- Touch electrode for reading a treadmill user's pulse. Each hand rests on two of them, side by side.
- Sits on top of a powder-coated steel bar, 38 mm in diameter, that is bowed along its length to a radius of 1,250 mm.
- Centres of a pair are 48 mm apart along the bar, and the two must not touch.
- A lead comes up through a 5 mm hole in the bar under each centre.
- Bonded with thin adhesive tape, which also insulates it from the bar.
- Sweat, skin and cleaning sprays; no sharp edge may meet the hand.
- 120,000 a year, four to a machine.

Sweat rules out plated steel, whose coating wears through under the hands, so this is 304 stainless. It carries no load, and 0.46 mm strip is enough once it is bonded down.

At 120,000 a year it is blanked and curved on a multi-slide. The inner radius is 19.1 mm against the bar's 19, which is close enough for a 0.4 mm tape: the strip sits 0.3 mm higher, and the gap narrows only to 0.36 mm at the ends of the curve. The curve covers 60 degrees and ends in a straight 1.5 mm land on each edge, about 23 mm round the bar in all.

It is 44 mm long, so 4 mm stay free between neighbours. Along the bar I keep it straight: over 44 mm the bar bows by less than 0.2 mm. The strip won't follow that, since its curve stiffens it to about 11 mm⁴: to pull an end down by only 0.1 mm takes 3 x 193,000 x 11 x 0.1 / 22³, or some 60 N, and a thin hard tape would peel. So the tape must take up the bow, and it has to be a soft foam tape 0.4 mm thick, twice the bow. Tumbling removes the burrs and polishing finishes the face. Tumbling leaves a square corner pointed under the hand, though, so the four corners are blanked with a radius of 1.4 mm, which just keeps within the straight land. There is no hole in it, since the lead joins it from behind.

The model, in CadQuery:

```python
"""Pulse contact."""

import math

import cadquery as cq

FOIL = 0.46
CONTACT_L = 44
CONTACT_ARC = 60
CONTACT_LAND = 1.5
CONTACT_R = 19.1
CORNER_R = 1.4  # stays within the land

OUTER_R = CONTACT_R + FOIL
s = math.sin(math.radians(CONTACT_ARC / 2))
c = math.cos(math.radians(CONTACT_ARC / 2))

# ends of the flat lands, tangent to the arc
land_y, land_z = CONTACT_LAND * c, -CONTACT_LAND * s

result = (
    cq.Workplane("YZ")
    .moveTo(-OUTER_R * s - land_y, OUTER_R * c + land_z)
    .lineTo(-OUTER_R * s, OUTER_R * c)
    .threePointArc((0, OUTER_R), (OUTER_R * s, OUTER_R * c))
    .lineTo(OUTER_R * s + land_y, OUTER_R * c + land_z)
    .lineTo(CONTACT_R * s + land_y, CONTACT_R * c + land_z)
    .lineTo(CONTACT_R * s, CONTACT_R * c)
    .threePointArc((0, CONTACT_R), (-CONTACT_R * s, CONTACT_R * c))
    .lineTo(-CONTACT_R * s - land_y, CONTACT_R * c + land_z)
    .close()
    .extrude(CONTACT_L / 2, both=True)
    # round the four corners, which lie under the hand
    .faces("<Y or >Y")
    .edges("not |X")
    .fillet(CORNER_R)
)
```
